This piece is a servo's crank, and it also pushes a small combat robot back onto its wheels. Datum: the servo's axis, at the face of its horn.

- The horn lies to the right. It has a central screw and M2 holes at 7 and 14 mm, on the line to the link's pin.
- The M2 pin is 12 mm ahead and 22 mm up. The link's near face is 5.8 mm left of the horn's.
- The crank swings 77° rearward. Stall torque is 0.45 N m, rated torque 0.22.
- The chassis ends 29.5 mm behind, from 14.7 below to 11.3 mm above. The floor is 17.7 mm below.
- Thrown over backward, the robot, 1.5 N, must lie on this piece and be pushed up by the same stroke.
- Nothing may stand more than 87 mm above the axis at rest.
- One a year.

Crank and righting lever share one swing, so they are one plate. Its tail passes over and behind the chassis. The chassis' furthest corner is 33 mm from the axis and the tail stays about 40 mm away. At full stroke its tip is still over 4 mm above the floor. At 43 mm the rated torque gives 5 N, against the robot's 1.5 N.

At stall the link pulls across the stem with 0.45 / 0.025 = 18 N. At the outer horn screw, 11 mm below the pin, the stem is 10 mm wide and 3.2 thick, and sees about 4 MPa in bending.

A 2.4 mm boss brings the plate to within 0.2 mm of the link. The pin's nut is sunk from the horn's side, and the horn screws' heads lie flush on the link's side.

PLA is printed flat, boss up, with thick walls, so the layers run along stem and tail. A large oval window takes weight out of the front lobe.

The model, in CadQuery:

```python
"""Hook. Hook and crank in one. Built about the servo's axis, with x to the rear, y up, and z from the left face of the plate to the horn."""

from math import acos, atan2, cos, degrees, hypot, radians, sin
import cadquery as cq

PLAY = 0.2
M2_RUN = 2.3
M2_NUT = 4
NUT_GRIP = 0.05  # the nut's pocket is this much narrower
M2_PAN_H = 1.6  # ISO 7045 head
M2_HEAD_D = 4.4  # room for the pan head of an M2 screw
HORN_HOLES = (7, 14)
HOOK_T, HOOK_BOSS_H, HOOK_HUB_R = 3.2, 2.4, 5
CRANK_PIN, CRANK_PIN_D = (-12, 22), 2.1
HOOK_BOSS = [(*CRANK_PIN, 3.2), (-13, 28.3, 3.6)]  # x, y, radius: the thick boss on the link's side
STEM_FRONT, STEM_BACK = (-16, 21.5), (-8.7, 29)
HOOK_FRONT = [STEM_FRONT, (-20.5, 29.5), (-30.5, 38.5), (-39.5, 48.5), (-44.5, 59), (-44.5, 66), (-40, 69.5), (-34, 68.5), (-27.5, 63.5)]
HOOK_BACK = [HOOK_FRONT[-1], (-26.5, 70.5), (-22, 75), (-14, 73.5), (-1.5, 64.5), (11, 51.5), (22, 37)]
HOOK_THROAT = [(19.2, 35), (8.3, 48.5), (-4, 60.5), (-13, 67), (-18.5, 68.5), (-19.7, 63), (-16, 52), (-13, 42), (-10.7, 34.5), STEM_BACK]
HOOK_TIP_R, HOOK_NOTCH_R = 1.8, 2
HOOK_WINDOW_AT, HOOK_WINDOW_L, HOOK_WINDOW_W, HOOK_WINDOW_ANGLE = (-30, 53), 27, 13.5, 125
HORN_ANGLE = degrees(atan2(CRANK_PIN[1], CRANK_PIN[0]))


def polar(radius, angle):
    return radius * cos(radians(angle)), radius * sin(radians(angle))


def lever(eyes):
    """The outline round circles (x, y, radius), which are listed anticlockwise."""
    rim = []
    for (x0, y0, r0), (x1, y1, r1) in zip(eyes, eyes[1:] + eyes[:1]):
        out = atan2(y1 - y0, x1 - x0) - acos((r0 - r1) / hypot(x1 - x0, y1 - y0))
        rim += [(x0 + r0 * cos(out), y0 + r0 * sin(out)), (x1 + r1 * cos(out), y1 + r1 * sin(out))]
    sketch = cq.Sketch().polygon(rim + rim[:1])
    for x, y, radius in eyes:
        sketch = sketch.push([(x, y)]).circle(radius).reset()
    return sketch.clean()


hub_front, hub_back = polar(HOOK_HUB_R, HORN_ANGLE + 90), polar(HOOK_HUB_R, HORN_ANGLE - 90)
hook = (
    cq.Workplane("XY")
    .spline(HOOK_FRONT)
    .spline(HOOK_BACK)
    .radiusArc(HOOK_THROAT[0], HOOK_TIP_R)
    .spline(HOOK_THROAT)
    .lineTo(*hub_back)
    .threePointArc(polar(HOOK_HUB_R, HORN_ANGLE + 180), hub_front)
    .close()
    .extrude(HOOK_T)
    .edges("|Z")
    .edges(cq.selectors.NearestToPointSelector((*HOOK_BACK[0], HOOK_T / 2)))
    .fillet(HOOK_NOTCH_R)
)
window = (
    cq.Workplane("XY", origin=(*HOOK_WINDOW_AT, 0))
    .ellipse(HOOK_WINDOW_L / 2, HOOK_WINDOW_W / 2, rotation_angle=HOOK_WINDOW_ANGLE)
    .extrude(HOOK_T)
)
hook = hook.cut(window)

# Boss that carries the link's pin; the pin's nut is sunk from the other side
boss = cq.Workplane("XY", origin=(0, 0, -HOOK_BOSS_H)).placeSketch(lever(HOOK_BOSS)).extrude(HOOK_T + HOOK_BOSS_H)
nut = (
    cq.Workplane("XY", origin=(*CRANK_PIN, 0))
    .transformed(rotate=(0, 0, HORN_ANGLE))
    .polygon(6, (M2_NUT - NUT_GRIP) / cos(radians(30)))
    .extrude(HOOK_T)
)
hook = (
    hook.union(boss)
    .cut(nut)
    .copyWorkplane(cq.Workplane("XY", origin=(0, 0, HOOK_T)))
    .pushPoints([CRANK_PIN])
    .hole(CRANK_PIN_D)
)

# The horn's three screws lie flush in the stem
hook = (
    hook.copyWorkplane(cq.Workplane("XY", origin=(0, 0, HOOK_T)))
    .pushPoints([(0, 0)])
    .hole(M2_HEAD_D + PLAY)
    .copyWorkplane(cq.Workplane(cq.Plane((0, 0, 0), (*CRANK_PIN, 0), (0, 0, -1))))
    .pushPoints([(radius, 0) for radius in HORN_HOLES])
    .cboreHole(M2_RUN, M2_HEAD_D, M2_PAN_H)
)

result = hook
```
